Between a vacuum pump's housing and its motor, this part carries the motor, 15 kg and 296 mm long with no other support, and lets in 20 L/s of cooling air. From its housing-side face and the shaft, the motor's B14 flange sits at 31 mm, with a 95 mm spigot and four M8 threads on a 115 mm circle; the housing has M8 threads 95 mm to each side at −83 and 126 mm height, and holes for 6 mm dowels 80 mm to each side at 132 mm. A sheet on the housing side has a 110 mm eye through which the fan draws, the motor behind is 148 mm square, rails lie 100 mm below the shaft and the bay is 250 mm wide; torque is 10 N m, no opening may admit a 12 mm test finger, and 600 are made a year.

The bracket is a shallow box, open toward the housing. Pocket, slots and motor opening all draw along the shaft, so it can be sand-cast in A356 without a core; 600 a year would not pay for a die-casting tool.

The motor's weight bends it with 15 × 9.81 × 0.148 = 22 N m, taking the load at half the motor's length. The wall is 14 mm thick, milled to 12 mm behind the motor's flange so that the bolt heads sit flat. Screws in 9 mm holes could let the motor shift by 0.5 mm, so two dowels keep it in line with the pump.

Five slots, 130 mm long, lie outside the motor's square. They are 10.4 mm wide inside and narrow with the draft to 9.9 mm, too small for the finger. Together they pass about 6,300 mm², so the air enters at 3.2 m/s. The pocket is 17 mm deep, which gives π × 110 × 17 = 5,900 mm² around the eye, nearly as much.

The part in build123d (millimetres):

```python
"""Motor bracket, drawn with y up and z along the shaft, from the housing-side face toward the motor."""

import math
from build123d import *

DRAFT = 1  # castings fall away from their parting
STOCK = 5  # on the castings' machined faces
CLEAR = {3: 3.4, 4: 4.5, 5: 5.5, 6: 6.6, 8: 9}
SINK_D, SINK = 14, 9  # counterbore for M8
FOOT_H = 10
RAIL_H = 25
AXIS_Z = 135
BOTTOM, TOP, HALF_W, CORNER_R = FOOT_H + RAIL_H - AXIS_Z, 143, 108, 11
SCREWS_Y, SCREWS_Z = (-95, 95), (-83, 23.5, 126)
CASE_DOWELS = [(-80, 132), (80, 132)]  # at both faces of the housing
HOUSING_L = 69
HOUSING_WALL = 12
VENT_HALF = 96
SHROUD_T, MOTOR_X = 1, 101
BRACKET_X = HOUSING_L + SHROUD_T
BRACKET_L = MOTOR_X - BRACKET_X
BRACKET_SCREWS = [(y, z) for y in SCREWS_Y for z in SCREWS_Z[::2]]
BACKFACE_D = 134
FAN_ROOM = [(70, -88, 131), (VENT_HALF, -72, 114)]
PLENUM = 17
AIR_SLOT = (130, 11)
AIR_SLOTS = [*[((0, z), 0) for z in (84, 101, 118)], *[((y, 5), 90) for y in (-84, 84)]]
DOWEL_DEPTH = 10
DOWEL_TIGHT = 5.99
MOTOR_PCD = 115
MOTOR_SPIGOT = 95
UP = (Align.CENTER, Align.CENTER, Align.MIN)
DOWN = (Align.CENTER, Align.CENTER, Align.MAX)


def circle_of(pcd, count, start, at=(0, 0)):
    turns = [math.radians(start + 360 * k / count) for k in range(count)]
    return [(at[0] + pcd / 2 * math.cos(a), at[1] + pcd / 2 * math.sin(a)) for a in turns]


MOTOR_BOLTS = circle_of(MOTOR_PCD, 4, 45)


def on(side, level, points):
    """Places on the face that looks toward side; points give the other two coordinates."""
    k = "XYZ".index(side[1])
    way = [(side[0] + "1" if i == k else 0) for i in range(3)]
    return [Plane((*p[:k], level, *p[k:]), z_dir=tuple(map(int, way))).location for p in points]


def holes(places, d, depth):
    with Locations(*places):
        Cylinder(d / 2, depth, align=DOWN, mode=Mode.SUBTRACT)


def spot_faces(places, d, height=12):
    with Locations(*places):
        Cylinder(d / 2, height, align=UP, mode=Mode.SUBTRACT)


def outline(corners):
    """A polygon of (u, v) corners; a third number rounds that corner."""
    with BuildSketch() as shape:
        with BuildLine():
            Polyline(*[c[:2] for c in corners], close=True)
        make_face()
        for u, v, radius in (c for c in corners if len(c) == 3):
            fillet(shape.vertices().sort_by_distance((u, v, 0))[0], radius)
    return shape.sketch


def bracket_edge(inset=0):
    """Follows the housing's crowned top, and stays clear of the rails."""
    half, low, high = HALF_W - inset, BOTTOM + 1 + inset, TOP - inset
    shoulder = (high - half * math.tan(math.radians(DRAFT)), CORNER_R - inset)
    return outline([(-half, low), (half, low), (half, *shoulder), (0, high), (-half, *shoulder)])


def bracket_casting(stock=0):
    with BuildPart() as bracket:
        with BuildSketch(Plane.XY.offset(BRACKET_L + stock)):
            add(bracket_edge())
        extrude(amount=-BRACKET_L - 2 * stock, taper=DRAFT)
        for half, low, high in FAN_ROOM:  # air room
            with BuildPart(mode=Mode.SUBTRACT) as room:
                with BuildSketch(Plane.XY.offset(-stock)), Locations((0, (low + high) / 2)):
                    RectangleRounded(2 * half, high - low, 8)
                extrude(amount=PLENUM + stock, taper=DRAFT)
                fillet(room.edges().group_by(Axis.Z)[-1], 2.5)
        with BuildSketch(Plane.XY.offset(-stock)):  # opening for the motor, and intake slots
            Circle(MOTOR_SPIGOT / 2 - STOCK)
            with Locations(*[Location(*slot) for slot in AIR_SLOTS]):
                SlotOverall(*AIR_SLOT)
        extrude(amount=BRACKET_L + 2 * stock, taper=DRAFT, mode=Mode.SUBTRACT)
    return bracket.part


with BuildPart() as bracket:
    add(bracket_casting())
    holes(on("+Z", BRACKET_L, [(0, 0)]), MOTOR_SPIGOT, BRACKET_L)  # IEC 90 B14
    holes(on("+Z", BRACKET_L, MOTOR_BOLTS + BRACKET_SCREWS), CLEAR[8], BRACKET_L)
    holes(on("+Z", BRACKET_L, BRACKET_SCREWS), SINK_D, SINK)
    spot_faces(on("-Z", BRACKET_L - HOUSING_WALL, [(0, 0)]), BACKFACE_D)
    holes(on("-Z", 0, CASE_DOWELS), DOWEL_TIGHT, DOWEL_DEPTH)

result = bracket.part
```
